A metal bar comes down on two loose steel lids at once, and this part lies between, so that both are pressed alike even if one sits slightly higher. The bar's underside is 120 mm wide and 12 mm deep. The lids are 72 mm wide, centred 40 mm either side of the bar's middle, and they cover the bar's full depth. A cutting-thin blade passes 2 mm behind the bar. Raised, the bar is 27 mm above the lids; its cylinder has 25 mm of stroke and pushes with 121 N. Across its width each lid should be pressed at its middle, or it tilts; front to back, the bar comes down over the rubber that the lid rests on. Sixty are needed a year.

The bar stops 2 mm short of the lids, so the pad must be thicker than that. At 4 mm it touches after 23 mm and leaves 2 mm of stroke to squeeze it. Rubber evens out the lids' heights.

It has two pressing faces, 36 x 10 mm, centred 40 mm from the middle like the lids. Were it full depth all the way across, it would also press the lids' inner ends and tip them inward. A strip 2 mm wide along the front edge joins the faces, so they are glued on as one piece with their spacing already right. The strip presses the lids' inner ends too, but on only 36 mm² each, which moves the push 2.5 mm inward; at full depth it would be 9 mm.

The pad stays 1 mm inside the bar's front and rear edges, which keeps it 3 mm from the blade. On about 790 mm² of lid, 121 N gives 0.15 MPa. It is laser-cut from rubber sheet.

The part in CadQuery (millimetres):

```python
"""Clamp pad."""

import cadquery as cq


def about(middle, size):
    return middle - size / 2, middle + size / 2


def mid(span):
    return (span[0] + span[1]) / 2


def size(span):
    return span[1] - span[0]


def pair(offset, middle=0):
    return middle - offset, middle + offset


def against(way):
    return tuple(-w for w in way)


STATION_X = 40
WIRE_Z = 872
CABLES = 12
CABLE_PITCH = 3.5
CABLE_T = 1.4
SQUEEZE = 0.1
LID_PAD = (about(STATION_X, CABLES * CABLE_PITCH), (99, 115), (WIRE_Z + CABLE_T / 2 - SQUEEZE, WIRE_Z + CABLE_T / 2 - SQUEEZE + 2))
LID = (about(STATION_X, 72), (84, 116), (LID_PAD[2][1], LID_PAD[2][1] + 4))  # the right-hand lid, 130 mm in front of its place under the bar
CLAMP_WORK = 23
YOKE = (pair(70), (221, 246), (991, 1003))
CLAMP_PLATE = (YOKE[0], (222, 234), (942, YOKE[2][0]))
PAD_T = 4
CLAMP_BAR = (pair(60), (CLAMP_PLATE[1][1], YOKE[1][1]), (LID[2][1] + CLAMP_WORK + PAD_T, 986))
PAD = (pair(58), (CLAMP_BAR[1][0] + 1, CLAMP_BAR[1][1] - 1), (CLAMP_BAR[2][0] - PAD_T, CLAMP_BAR[2][0]))


def seat(envelope):
    """A piece's own origin: the middle of its underside."""
    return mid(envelope[0]), mid(envelope[1]), envelope[2][0]


def symmetric(points):
    """The right half of an outline, and its mirror image."""
    return points + [(-x, y) for x, y in reversed(points)]


(_, end), (front, back), z = PAD
waist = 2 * STATION_X - end  # narrow between the two pressing faces, so that each lid is pressed near the middle of its width
pad = (
    cq.Workplane("XY", origin=(0, 0, z[0]))
    .polyline(symmetric([(end, front), (end, back), (waist, back), (waist, front + 2)]))
    .close()
    .extrude(size(z))
    .edges("|Z")
    .filter(lambda edge: front + 1 < edge.Center().y < back - 1)
    .fillet(1)
    .translate(against(seat(PAD)))
)

result = pad
```
